Background: in a two-stage scissor lift, the arms of the lower and upper stage meet on a shaft. This part is the end of an outer arm at that joint.

With the shaft's axis as datum:
- The arm is a 140 x 60 x 8 mm tube with 12 mm outer corner radii. Its centre line runs 36 mm to one side of the axis.
- A steel boss of 50 mm diameter, with 0.08 mm of interference, sits across the full 60 mm and holds the shaft.
- The boss brings up to 59 kN across its axis and a tilting moment of 2.6 kN m, for 100,000 lifts.
- A keeper plate on the arm's outer face takes an M8 screw 50 mm from the axis, toward the tube.
- Left and right arms should be interchangeable.
- 240 a year.

The tilting moment decides the form. Two thin tube walls would take it as a pair of high edge loads, with a weld right beside the pin. A solid block supports the boss over all 60 mm, where 59 kN is a mean pressure of 20 MPa.

The block is S355, 120 x 140 x 60 mm, flame-cut from plate and milled. Its four edges along the arm have a 12 mm radius, so that it meets the tube flush and can be butt-welded all round. The bore is 50 H7. Since the axis is 36 mm off the centre line, only 9 mm of steel remains on the near side. The edge radii begin 22 mm from the axis, inside the bore's own radius of 25 mm, so over the last 12 mm before each face they thin this wall further, to nothing at the mouth of the bore. This is the place to watch in the life test.

The weld lies 68 mm from the axis. That length also makes room for the M8 thread 50 mm from the shaft. It is tapped 12 mm deep in both faces, so one head serves either hand.

The model, in build123d:

```python
"""Outer head. The origin is the pin at the arm's other end; the shaft's axis is at STAGE_PIN, x = 1518.3 and y = 72."""

import math
from build123d import *

ARM_PINS = 1520
ARM = (140, 60, 8)
OFFSET = 36  # the end pins lie this far to either side of the tube's centre line
HALF = math.sqrt((ARM_PINS / 2) ** 2 - OFFSET**2)
STAGE_PIN = (2 * HALF, 2 * OFFSET)
ARM_END = 1570
OUTER_HEAD = 120
HEAD_R = 12
BOSS_D = 50
FLAG_REACH = 50
FLAG_SCREW = 8
FLAG_TAP = 12
SIDES = (1, -1)
DOWN = (Align.CENTER, Align.CENTER, Align.MAX)


def at(origin, x=(1, 0, 0), z=(0, 0, 1)):
    return Plane(origin=origin, x_dir=x, z_dir=z).location


length = OUTER_HEAD
keeper_holes = True

with BuildPart() as head:
    with Locations((ARM_END - length / 2, OFFSET)):
        Box(length, *ARM[:2])
    fillet(head.edges().filter_by(Axis.X), HEAD_R)
    with Locations(STAGE_PIN):
        Hole(BOSS_D / 2)  # H7
        if keeper_holes:
            with Locations(*[at((-FLAG_REACH, 0, k * ARM[1] / 2), z=(0, 0, k)) for k in SIDES]):
                Cylinder(FLAG_SCREW / 2, FLAG_TAP, align=DOWN, mode=Mode.SUBTRACT)
                Cylinder(6.8 / 2, FLAG_TAP + 6, align=DOWN, mode=Mode.SUBTRACT)

result = head.part
```
